This is the housing of a small quarter-turn air actuator. Two opposed pistons drive a vertical pinion. Heights are from the valve flange; x runs along the pistons from the pinion axis.

- Pistons: sealed for a 42 mm bore, axis at 29 mm, outer faces reaching x = ±44.6.
- Pinion: enters from below, 22.5 mm across; upper guide ring 14.75 mm, its top stop at 52.7; shaft 12 mm; friction washer 20 mm across, seated at 56.5.
- Valve: four M5 × 8 on a 42 mm circle at 45°, 30 mm centring.
- Top accessories, at 57 mm: four M5 × 8 on 80 × 30 mm.
- Solenoid valve on one side: G1/8 ports at x = ±12, height 37.5; M5 × 8 at x = −12 and 0, height 53.5, and x = 0 and 12, height 21.5.
- One port feeds the room between the pistons, the other both ends.
- End covers: M5, 12 mm engaged, at (±21.4, 22.4) and (±17.4, −22.5) from the bore axis.
- 10 bar, wet rooms, sliding plastic guides.
- 10,000 a year; at most 75 mm wide.

The outline, the bore and the air way to the ends all run along one axis, so I extrude the section in 6063-T6, saw it to 91 mm and machine the rest. The extrusion brings a 3.2 mm lengthwise air passage with it, 2.8 mm outside the bore. The second port reaches both ends through it. The first port has a slanted 3 mm duct into the middle of the bore, at x = 12, which the piston seals never cross.

The bore is 42 mm with 0.5 mm lead-ins for the seals. Below it, 8 mm of metal makes a 23 mm seat that lets the 22.5 mm pinion through. Above it, 7 mm takes the upper seat. The washer's spot face is measured from the flange, so the profile's height does not enter the pinion's end float.

The top M5 holes need 8 mm of full thread plus room for the tap, which leaves 0.8 mm over the bore. Hard anodising gives the guides a wear surface and protects the outside.

The part in CadQuery (millimetres):

```python
"""Body."""

from math import cos, radians, sin, tan
import cadquery as cq

BODY_LENGTH = 91
BODY_HEIGHT = 57
BODY_HALF = 27  # pinion axis to the back
FOOT_HALF = 22.3
FOOT_HEIGHT = 16
FOOT_CHAMFER = 2
FOOT_BLEND = 3
SHOULDER_CHAMFER = 4
PAD_FACE = 33.5
PAD_BOTTOM = 18
EDGE_RADIUS = 1
BORE = 42
BORE_Z = 29
BORE_LEAD = 0.5  # lead-in for the piston seal
PASSAGE = 3.2  # lengthwise air way from port B to both ends of the bore
PASSAGE_RADIUS = 25.4
PASSAGE_ANGLE = 36
PASSAGE_Y = PASSAGE_RADIUS * cos(radians(PASSAGE_ANGLE))
PASSAGE_RISE = PASSAGE_RADIUS * sin(radians(PASSAGE_ANGLE))
LOWER_SEAT = 23
GUIDE_SEAT, GUIDE_SEAT_TOP = 15, 52.7
UPPER_SEAT = 12.5
SEAT_LEAD = 0.5  # lead-in for the pinion's seals
SPOT_FACE, SPOT_FACE_Z = 21, 56.5  # for the friction washer; measured from the flange like the guide's seat, so the profile's height is not in the pinion's end float
DRILL_POINT = 140
COAT_ROOM = 0.1  # the centring is cut this much over size, and comes inside H11 with its coat
M5, M5_PITCH = 5, 0.8
TAP_LEAD = TAP_ROOM = 1.5  # pitches: the cutting lead of a form E tap, and the drilled hole under its tip
MOUNT_THREAD = 8  # full thread: all mounting holes are M5 x 8
CAP_THREAD = 14  # full thread, of which the screw takes 12
MOUTH = 0.3  # chamfer of a tapped hole
CAP_SCREWS = [(side * across, rise) for across, rise in ((21.4, 22.4), (17.4, -22.5)) for side in (1, -1)]  # from the bore axis
FLANGE_CIRCLE = 42
FLANGE_HOLES = [(FLANGE_CIRCLE / 2 * cos(radians(a)), FLANGE_CIRCLE / 2 * sin(radians(a))) for a in (45, 135, 225, 315)]
CENTRING = 30 + COAT_ROOM
CENTRING_DEPTH = 2
TOP_HOLES = [(x, y) for x in (-40, 40) for y in (-15, 15)]
PORT_Z = (PAD_BOTTOM + BODY_HEIGHT) / 2
PORT_X = 12  # port A at +x, port B at -x
PAD_ROW = 16
PAD_HOLES = [(-PORT_X, PORT_Z + PAD_ROW), (0, PORT_Z + PAD_ROW), (0, PORT_Z - PAD_ROW), (PORT_X, PORT_Z - PAD_ROW)]
PORT, PORT_PITCH, PORT_CORE = 9.728, 0.907, 8.8
PORT_THREAD = 8  # full thread for a fitting's stud
DUCT_A_ANGLE, DUCT_B_ANGLE = -25, 35  # a slanted hole from the floor of each port
DUCTS = [  # mouth, direction, diameter, depth: A runs down into the bore, B up into the lengthwise passage
    ((x, -PAD_FACE, z), (0, cos(radians(angle)), sin(radians(angle))), diameter, depth)
    for x, z, angle, diameter, depth in (
        (PORT_X, PORT_Z + 1.5, DUCT_A_ANGLE, 3, 16.5),
        (-PORT_X, BORE_Z + PASSAGE_RISE - (PAD_FACE - PASSAGE_Y) * tan(radians(DUCT_B_ANGLE)), DUCT_B_ANGLE, 2.5, 15.5))
]


def slope(angle):
    return tan(radians(angle))


def turned(*points):
    """A solid of revolution about z from (radius, z) points."""
    return cq.Workplane("XZ").polyline(points).close().revolve(360, (0, 0, 0), (0, 1, 0))


def tapping(thread, pitch):
    """How deep the tap and the drill go for this much full thread."""
    return thread + TAP_LEAD * pitch, thread + (TAP_LEAD + TAP_ROOM) * pitch


def tapped_hole(major, pitch, thread, core=None, point=DRILL_POINT):
    """A blind tapped hole with a chamfered mouth, which runs down from z = 0."""
    (tap, drill), r = tapping(thread, pitch), (core or major - pitch) / 2
    tip = r / slope(point / 2) if point < 180 else 0
    return turned((0, 0), (major / 2 + MOUTH, 0), (major / 2, -MOUTH), (major / 2, -tap), (r, -tap), (r, -drill), (0, -drill - tip))


def placed(hole, plane, origin, points):
    """Copies of a hole at points of a workplane that faces out of the body."""
    return cq.Workplane(plane, origin=origin).pushPoints(points).eachpoint(lambda at: hole.val().moved(at), True)


end, lead = BODY_LENGTH / 2, BORE_LEAD / slope(30)

# The flange's outline that body and caps share
flange = (
    cq.Workplane("YZ", origin=(-end, 0, 0))
    .moveTo(0, BODY_HEIGHT)
    .lineTo(BODY_HALF - SHOULDER_CHAMFER, BODY_HEIGHT)
    .lineTo(BODY_HALF, BODY_HEIGHT - SHOULDER_CHAMFER)
    .lineTo(BODY_HALF, BORE_Z)
    .tangentArcPoint((FOOT_HALF, FOOT_HEIGHT), relative=False)
    .lineTo(FOOT_HALF, FOOT_CHAMFER)
    .lineTo(FOOT_HALF - FOOT_CHAMFER, 0)
    .lineTo(0, 0)
    .mirrorY()
    .extrude(BODY_LENGTH)
)
flange = (
    flange.edges("|X")
    .filter(lambda e: abs(e.Center().y) > 1 and not FOOT_HEIGHT - 1 < e.Center().z < BORE_Z + 1)
    .fillet(EDGE_RADIUS)
)
flange = flange.edges("|X").filter(lambda e: abs(e.Center().z - FOOT_HEIGHT) < 0.1).fillet(FOOT_BLEND)

# The solenoid pad
pad = (
    cq.Workplane("XY")
    .box(BODY_LENGTH, PAD_FACE, BODY_HEIGHT - PAD_BOTTOM, centered=(True, False, False))
    .translate((0, -PAD_FACE, PAD_BOTTOM))
    .edges("|X and <Y")
    .fillet(EDGE_RADIUS)
)

passage = (
    cq.Workplane("YZ", origin=(-end, 0, 0))
    .center(-PASSAGE_Y, BORE_Z + PASSAGE_RISE)
    .circle(PASSAGE / 2)
    .extrude(BODY_LENGTH)
)
mount = tapped_hole(M5, M5_PITCH, MOUNT_THREAD)
cap_hole = tapped_hole(M5, M5_PITCH, CAP_THREAD)
port = tapped_hole(PORT, PORT_PITCH, PORT_THREAD, PORT_CORE, 180)
bore = (
    turned((0, -end), (BORE / 2 + BORE_LEAD, -end), (BORE / 2, lead - end), (BORE / 2, end - lead), (BORE / 2 + BORE_LEAD, end), (0, end))
    .rotate((0, 0, 0), (0, 1, 0), 90)
    .translate((0, 0, BORE_Z))
)
seats = turned(
    (0, 0), (CENTRING / 2, 0), (CENTRING / 2, CENTRING_DEPTH),
    (LOWER_SEAT / 2 + SEAT_LEAD, CENTRING_DEPTH), (LOWER_SEAT / 2, CENTRING_DEPTH + SEAT_LEAD), (LOWER_SEAT / 2, BORE_Z),
    (GUIDE_SEAT / 2, BORE_Z), (GUIDE_SEAT / 2, GUIDE_SEAT_TOP),
    (UPPER_SEAT / 2 + SEAT_LEAD, GUIDE_SEAT_TOP), (UPPER_SEAT / 2, GUIDE_SEAT_TOP + SEAT_LEAD),
    (UPPER_SEAT / 2, SPOT_FACE_Z), (SPOT_FACE / 2, SPOT_FACE_Z), (SPOT_FACE / 2, BODY_HEIGHT), (0, BODY_HEIGHT))
cap_holes = placed(cap_hole, "YZ", (end, 0, BORE_Z), CAP_SCREWS)

body = (
    flange.union(pad)
    .cut(passage)
    .cut(bore)
    .cut(seats)
    .cut(cap_holes)
    .cut(cap_holes.rotate((0, 0, 0), (0, 0, 1), 180))
    .cut(placed(mount, "XY", (0, 0, BODY_HEIGHT), TOP_HOLES))
    .cut(placed(mount, "YX", (0, 0, 0), FLANGE_HOLES))
    .cut(placed(mount, "XZ", (0, -PAD_FACE, 0), PAD_HOLES))
    .cut(placed(port, "XZ", (0, -PAD_FACE, 0), [(PORT_X, PORT_Z), (-PORT_X, PORT_Z)]))
)
for mouth, way, d, depth in DUCTS:
    duct = turned((0, 0), (d / 2, 0), (d / 2, depth), (0, depth + d / 2 / slope(59)))
    body = body.cut(duct.val().moved(cq.Location(cq.Plane(mouth, (1, 0, 0), way))))

result = body
```
